Between two aluminium uprights at the front of a rover's body there is a slit through which fine, abrasive dust would reach the electronics. This part closes it.

- The slit is 4 mm wide and 138 mm high, with a crossbar above and below.
- Each upright is 20 mm deep. Going back from its front, the face in the slit has a corner rounding of 1.5 mm, then a flat land up to 6.9 mm, then an open groove.
- The uprights are fixed and may stand a few tenths of a millimetre out of place.
- Nothing moves, and there is no load but the part's own squeeze. It must not push the uprights apart.
- Dry indoor air.
- Two slits in a rover, ten parts a year.

The slit's width varies by tenths, so a rigid filler would jam or leak. A foam strip follows it. I cut it 6 mm thick for the 4 mm slit, which squeezes it by a third: enough to keep contact if an upright stands off, with little force on the frame.

The strip is 5 mm wide. The flat land on each upright runs from 1.5 to 6.9 mm, or 5.4 mm, so the strip bears on flat metal along both edges. One wider than the land would hang into the groove and seal no better. Its length is the full 138 mm between the crossbars.

It is cut on the laser from 6 mm sheet, which needs no die for ten pieces a year. Glue on one upright holds it.

The model, in build123d:

```python
"""Slit gasket."""

from build123d import *

PROFILE = 20
HALF = PROFILE / 2
FRAME_H = 178
FRONT_POST_L = FRAME_H - 2 * PROFILE
FRONT_POST_Y = 34
SLIT_GASKET_W = 5
FOAM = 1.5
SLIT = FRONT_POST_Y - HALF - PROFILE
length = FRONT_POST_L
width = SLIT_GASKET_W
thickness = FOAM * SLIT
radius = 0.2
centre = (0, 0)
holes = ()
windows = ()

with BuildPart() as part:
    with BuildSketch():
        with Locations(centre):
            RectangleRounded(length, width, radius)
        for diameter, places in holes:
            with Locations(*places):
                Circle(diameter / 2, mode=Mode.SUBTRACT)
        for place, *size in windows:
            with Locations(place):
                RectangleRounded(*size, mode=Mode.SUBTRACT)
    extrude(amount=thickness)

result = part.part
```
